A robot's bumper needs a brace that ties its band to the frame. Datum: robot centre, x toward this bumper, z from the floor.

The band is a U of 3 mm aluminium, 94 high, standing on your part's top face at z = 28.5. Its outer faces are at x = 332 and y = ±307, with corners of 92 mm radius, and it runs back to x = 168. It is joined to your part along its length.

M6 threads face down in the frame at x = 282.5, y = 0, ±50 and ±100, and in two lugs at (160, ±265). The band must be set square to the body cover when fitted.

Castors swivel about (235, ±220) and sweep a radius of 69 mm.

The worst bump is 650 N, diagonally inward at (305, 280), z = 78. Sills 12.7 mm high pass underneath, screw heads included. We make two per robot, twenty a year.

The plate must reach seven screws and pass round two swinging castors, so it becomes a horseshoe, laser cut from 4.76 mm aluminium. The 5052 alloy welds readily to the band.

Across the front it is 62 mm deep, from x = 270 to 332, and its outer edge follows the band. Arcs of 71 mm radius clear the castors by 2 mm. Past them the wings narrow to 16 mm, then widen to ears at the lugs.

The bump's rearward part is 460 N. Beside the castor, at y = 210, 26.7 mm of plate remains on a 70 mm lever: 32.2 N m over 566 mm³ is 57 MPa. The sideways part adds about 15. That leaves the twist from the bump's height to the band, and stays below the roughly 90 MPa at which this alloy yields once softened by welding.

Holes of 7.5 mm let the bumper shift for squaring. The underside is at z = 23.7; a large washer and low screw head end near 18.8, clear of the sill.

The model, in build123d:

```python
"""Bumper plate. A horseshoe under the body cover. It braces the band's corners and wings, and takes a bump to the frame and its two lugs.
x and y start at the robot's centre; z = 0 is the plate's underside, 23.74 above the floor."""

from build123d import *

PLATE = 4.76  # thickness
CASTOR_X, CASTOR_Y = 235, 220  # the castors' swivel axes
TUBE = 25
RAIL_L = 590
NOSE_X = (RAIL_L - TUBE) / 2
NOSE_BOLTS = (-100, -50, 0, 50, 100)
BUMPER_X = 375
BUMPER_Y = 350
BUMPER_R = 135
FOAM_T = 43
BAND_X, BAND_Y, BAND_R = BUMPER_X - FOAM_T, BUMPER_Y - FOAM_T, BUMPER_R - FOAM_T
BAND_END = 168
BAND_FOOT_X = NOSE_X - TUBE / 2
BAND_HOLE = 7.5
BAND_EAR, BAND_EAR_BOLT, CASTOR_ROOM = (150, 250, 285), (160, 265), 71  # each ear's rear, inner and outer edges; its screw; the radius cut round each castor
SIDES = (1, -1)
EAR_BOLTS = [(BAND_EAR_BOLT[0], s * BAND_EAR_BOLT[1]) for s in SIDES]
PLATE_BOLTS = [(NOSE_X, y) for y in NOSE_BOLTS]

ear_x, ear_in, ear_out = BAND_EAR
with BuildPart() as plate:
    with BuildSketch() as plan:
        with Locations((BAND_END, 0)):
            Rectangle(BAND_X - BAND_END, 2 * BAND_Y, align=(Align.MIN, Align.CENTER))
        fillet(plan.vertices().group_by(Axis.X)[-1], BAND_R)
        with Locations((ear_x, 0)):
            Rectangle(BAND_FOOT_X - ear_x, 2 * ear_out, align=(Align.MIN, Align.CENTER))
            Rectangle(BAND_FOOT_X - ear_x, 2 * ear_in, align=(Align.MIN, Align.CENTER), mode=Mode.SUBTRACT)
        with Locations(*[(CASTOR_X, s * CASTOR_Y) for s in SIDES]):
            Circle(CASTOR_ROOM, mode=Mode.SUBTRACT)
        with Locations(*PLATE_BOLTS, *EAR_BOLTS):
            Circle(BAND_HOLE / 2, mode=Mode.SUBTRACT)
    extrude(amount=PLATE)

result = plate.part
```
